- Swing arm of a robot vacuum's left drive wheel; it also houses the gears.
- Datum: floor under the axle, x forward, z up; depth runs outward from the arm's back face.
- Pivot: 5 mm steel pin, held fast in the arm, at (54, 30), reaching 9.7 deep.
- Axle: (0, 40), in a 16 x 5 mm ball bearing from depth -3.2 to 1.8.
- Gears: 3 mm pins at (26.0, 44.6) and (39.7, 55.3); a further shaft, 4 mm thick at its inner end, at (34.8, 29.3). The axle's wheel is 44.3 across. Gears fill depths 2.3 to 10.3; a lid closes at 10.9.
- Motor: behind the back face at (52.7, 58.8), two M3 holes 17 apart.
- Spring: pulls rearward at (50, 78), depth 7, with 7 N. Frame stops meet the same point at depth 13 to 16 with up to 74 N; the lid can prop it.
- Switch plunger at x 44, depth 1.3: held at z 81.3 for the wheel's first 20 mm of drop, free by about 23.
- Dust and hair; 200,000 a year.

The arm has to hold five gear axes in step and carry the stop load, so I make it one moulding in PA6-GF30. All centres then come from one tool.

It is a tray that opens outward: floor 1.8 mm, wall 1.7 mm. Round the axle's wheel the inside radius is 23.2 mm, which leaves 1 mm over the teeth. The bearing sits in a boss that stands out behind the floor, with a 15.9 mm seat for a press fit. The gear pins stand in blind seats, so the lid can hold them captive. The pivot pin is pressed into a 9.4 mm boss.

An ear 2.6 mm thick rises from the wall and does two jobs. Its rim, 52.2 mm from the pivot, holds the switch's plunger in, then ramps down to free it. It also carries a 4 mm peg for the spring and the stops. Standing alone, the peg would see 74 N x 12 mm at its 4.3 mm root, about 112 MPa, so it runs on through the lid.

Three bosses take the lid's screws.

Over the ear the wall's outside leans the other way. The steel there must draw outward, along the peg, and a wall that widened that way by 0.6 degrees, as the rest does, would be an undercut of 0.09 mm over its 8.3 mm. So this stretch narrows by 0.6 degrees from the ear up, which sets its rim back by 0.19 mm and leaves 1.5 mm of wall there.

The part in CadQuery (millimetres):

```python
"""Left gear case: x forward, y up from the floor (the brief's z).
It is drawn as the right-hand arm, with depth along +z, and mirrored at the end: in the result depth runs toward -z."""

from math import acos, atan2, cos, degrees, dist, radians, sin, tan
import cadquery as cq

THIN = 1.8
DRAFT = 0.6
ROUND_DRAFT = 0.7
SHUT_OFF = 3  # the lean of the faces where the mould's halves shut on each other
THIN_COVE = THIN / 2
CLEAR = 3.2
SMALL_BOSS = 4.6
SMALL_PILOT = 1.7
SIDES = (-1, 1)  # below and above the motor's shaft
TYRE_D = 80
AXLE = (0, TYRE_D / 2)
PIVOT = (54, 30)
STAGES = [(0.5, 12, 42), (0.6, 12, 46), (0.8, 12, 54)]  # module, pinion, wheel: 60.4 to 1
CLIMB_TEETH = 32
INNER_ROW = 2.3
CASE_DEPTH = 10.9
PIN_FOOT = 0.7
PIN_SEAT = 3.05
CASE_SCREWS = [(20, 63), (58, 43), (16.5, 19.5)]
PEG = (50, 78)
PEG_D = 4
CAM_R, CAM_ARC, CAM_RAMP, CAM_T = (34, 52.2), (79, 104), (4, 1.2), 2.6  # the drop switch's cam, about the pivot; its ramp's angle and fall


def polar(r, angle, centre=(0, 0)):
    return (centre[0] + r * cos(radians(angle)), centre[1] + r * sin(radians(angle)))


def bearing_to(a, b):
    return degrees(atan2(b[1] - a[1], b[0] - a[0]))


def centres(module, pinion, wheel):
    return module * (pinion + wheel) / 2


SECOND = polar(centres(*STAGES[2]), 10, AXLE)
FIRST = polar(centres(*STAGES[1]), 38, SECOND)
WHEEL_MOTOR = polar(centres(*STAGES[0]), 15, FIRST)
CLIMBER = polar(centres(*STAGES[2][:2], CLIMB_TEETH), -60, SECOND)


def belt(z, *circles):
    """The outline, at height z, of a belt round circles (x, y, r), listed anticlockwise."""
    following = circles[1:] + circles[:1]
    ways = [bearing_to(a, b) - degrees(acos((a[2] - b[2]) / dist(a[:2], b[:2]))) for a, b in zip(circles, following)]
    outline = cq.Workplane("XY", origin=(0, 0, z)).moveTo(*polar(circles[0][2], ways[-1], circles[0]))
    for c, after, start, end in zip(circles, following, ways[-1:] + ways, ways):
        middle = start + (end - start) % 360 / 2
        outline = outline.threePointArc(polar(c[2], middle, c), polar(c[2], end, c)).lineTo(*polar(after[2], end, after))
    return outline.close()


def turned(profile, at):
    """A profile of (radius, height) revolved about an upright axis through at."""
    return cq.Workplane("XZ", origin=(*at, 0)).polyline(profile).close().revolve(360, (0, 0), (0, 1))


def rods(places, d, start, end, draft=0):
    """Round rods, d across at the start; they narrow by the draft on their way to the end."""
    return cq.Workplane("XY", origin=(0, 0, start)).pushPoints(places).circle(d / 2).extrude(end - start, taper=draft)


def pilots(places, d, mouth, end):
    """Drafted holes for thread-forming screws, d across halfway down."""
    return rods(places, d + abs(end - mouth) * tan(radians(ROUND_DRAFT)), mouth, end, ROUND_DRAFT)


def bosses(places, d, root, tip):
    """Drafted bosses, d across at the tip."""
    return rods(places, d, tip, root, -ROUND_DRAFT)


def case_outline(z, grow=0):
    return belt(z, (*AXLE, 24.9 + grow), (*CLIMBER, 16.6 + grow), (*PIVOT, 9 + grow), (*WHEEL_MOTOR, 14 + grow))


WHEEL_MOTOR_SCREWS = [polar(8.5, 15 + way * 90, WHEEL_MOTOR) for way in SIDES]


def drop_cam():
    """The ear that carries the spring's peg. Its rim holds the drop switch in until the wheel hangs nearly free, and its ramp lifts the plunger again."""
    (root, rim), (start, end) = CAM_R, CAM_ARC
    ramp_end = start - CAM_RAMP[0]
    return (
        cq.Workplane("XY", origin=(*PIVOT, 0))
        .moveTo(*polar(root, end))
        .lineTo(*polar(rim, end))
        .threePointArc(polar(rim, (start + end) / 2), polar(rim, start))
        .lineTo(*polar(rim - CAM_RAMP[1], ramp_end))
        .lineTo(*polar(root, ramp_end))
        .close()
        .extrude(CAM_T)
        .cut(case_outline(0, -1).extrude(CAM_T))
    )


def over_peg_ear():
    """The room over the ear, whose steel draws outward: it widens toward the rim, and the wall beside it leans back."""
    rim, start, end = CAM_R[1], CAM_ARC[0] - CAM_RAMP[0] - 1.5, CAM_ARC[1] + 1.5
    wedge = (
        cq.Workplane("XY", origin=(*PIVOT, CASE_DEPTH))
        .polyline([(0, 0), polar(70, start), polar(70, end)])
        .close()
        .extrude(CAM_T - CASE_DEPTH, taper=SHUT_OFF)
    )
    return (
        wedge
        .intersect(rods([PIVOT], 2 * rim, CASE_DEPTH, CAM_T, SHUT_OFF))
        .cut(case_outline(CAM_T, -0.1).extrude(CASE_DEPTH - CAM_T, taper=DRAFT))
    )


def make_right_gear_case():
    """The swing arm: it holds the motor, three spur stages and the axle's bearing."""
    inside = (
        case_outline(CASE_DEPTH, -1.7)
        .extrude(THIN - CASE_DEPTH, taper=DRAFT)
        .faces("<Z").edges().fillet(THIN_COVE)
    )
    peg = turned([(0, 2), (PEG_D / 2 + 0.16, 2), (PEG_D / 2 - 0.02, 16), (PEG_D / 2 - 0.4, 16.4), (0, 16.4)], PEG)
    axle_boss = (
        turned([(0, 0.5), (11, 0.5), (11, 0), (9.85, 0), (9.8, -4.6), (0, -4.6)], AXLE)
        .edges(cq.selectors.RadiusNthSelector(1)).fillet(THIN_COVE)
    )
    bearing_seat = turned([(0, -5), (6.4, -5), (6.4, -3.2), (7.95, -3.2), (7.95, THIN - 0.4), (8.4, THIN), (0, THIN)], AXLE)  # seat for bearing 688
    pivot_bore = turned([(0, 0), (2.475, 0), (2.475, 3), (2.56, CASE_DEPTH), (0, CASE_DEPTH)], PIVOT)

    return (
        case_outline(CASE_DEPTH)
        .extrude(-CASE_DEPTH, taper=DRAFT)
        .cut(over_peg_ear())  # before the peg, which stands in this room
        .cut(inside)
        .union(drop_cam())
        .union(peg)
        .union(axle_boss)
        .union(bosses(CASE_SCREWS, SMALL_BOSS, THIN, CASE_DEPTH))
        .union(bosses([PIVOT], 9.4, THIN, CASE_DEPTH))
        .union(rods([FIRST, SECOND], 6, THIN, INNER_ROW - 0.2))
        .union(rods([CLIMBER], 8, THIN, INNER_ROW - 0.2))
        .cut(bearing_seat)
        .cut(rods([FIRST, SECOND], PIN_SEAT, PIN_FOOT, INNER_ROW))
        .cut(rods([CLIMBER], 4.2, 0, INNER_ROW))
        .cut(pivot_bore)
        .cut(rods([WHEEL_MOTOR], 6.6, 0, THIN))
        .cut(rods(WHEEL_MOTOR_SCREWS, CLEAR, 0, THIN))
        .cut(pilots(CASE_SCREWS, SMALL_PILOT, CASE_DEPTH, THIN))
    )


piece = make_right_gear_case()

result = piece.mirror("XY")
```
